Please design the fixed post that guides the lift of a palletizing robot. Take the middle of its front face, at the top of the foot plate that it's welded to, as zero.

Two steel bars, 40 wide and 12 thick, get welded up the front face, centred 120 to each side, from 15 up to 975. They carry the guide rails. Four carriages run on these, in pairs 235 apart in height. At the top of the stroke the pairs are at 675 and 910, and you should allow for 1.3 kN m of tilt from the stretched arm, in any direction. The arm reaches 1.84 m, so any lean shows at the gripper.

Two limit switches go on the front face at heights of 110 and 950, each on two M5 screws 54 apart. The cabinet leaves 208 to each side, 167 behind the front face, and 998 up to the roof. Indoors, 300 a year.

Lean matters more than strength here, so I want a closed section that needs little work. A stock S235 box, 300 × 100 with 5 mm walls, is sawn to 975, where the rail bars end.

The width follows from the bars. Their outer edges lie at 140, and the 10 mm corner begins just there, so both bars weld onto flat wall.

Bending about the thin direction is the worst case. The section has about 7.2 × 10⁶ mm⁴, so 1.3 kN m gives 9 MPa. The carriages lean by 1.3 × 10⁶ × 750 / (210,000 × 7.2 × 10⁶) = 0.64 mrad, or 1.2 mm at the end of the arm. The arm's control can allow for that.

Four M5 holes for the switches are tapped straight into the front wall; 5 mm gives six threads. The rail seats are ground on the bars after welding, so the tube itself needs no machined face.

The part in FreeCAD (millimetres):

```python
"""Mast. It stands on z = 0, centred on its section: the front face, the brief's zero, lies at y = -50."""

import FreeCAD as App
import Part
from FreeCAD import Vector


class MAST_FOOT:
    t = 15


class MAST:
    wide = 300
    deep = 100
    wall = 5
    corner = 10
    long = 975


class LIMIT:
    screws = 54
    z = (360, 1200)


DECK_Z = 235
FLOOR_Z = DECK_Z + MAST_FOOT.t


def rounded_box(wide, high, corner, long):
    """A box along z from 0, centred on its section, with its upright edges rounded."""
    box = Part.makeBox(wide, high, long, Vector(-wide / 2, -high / 2, 0))
    upright = [e for e in box.Edges if abs(e.CenterOfMass.z - long / 2) < 0.001 and e.BoundBox.ZLength > long / 2]
    return box.makeFillet(corner, upright)


def box_tube(wide, high, wall, corner, long):
    """A box section along z from 0."""
    outside = rounded_box(wide, high, corner, long)
    inside = rounded_box(wide - 2 * wall, high - 2 * wall, corner - wall, long)
    return outside.cut(inside)


def holes(part, y, points, d, depth):
    """Drills into the part from the plane at y, towards +y. The points are x and z."""
    drills = [Part.makeCylinder(d / 2, depth, Vector(x, y, z), Vector(0, 1, 0)) for x, z in points]
    return part.cut(drills)


def limit_points():
    return [(side * LIMIT.screws / 2, z - FLOOR_Z) for z in LIMIT.z for side in (-1, 1)]


tube = box_tube(MAST.wide, MAST.deep, MAST.wall, MAST.corner, MAST.long)
result = holes(tube, -MAST.deep / 2, limit_points(), 5, MAST.wall)
Part.show(result)
```
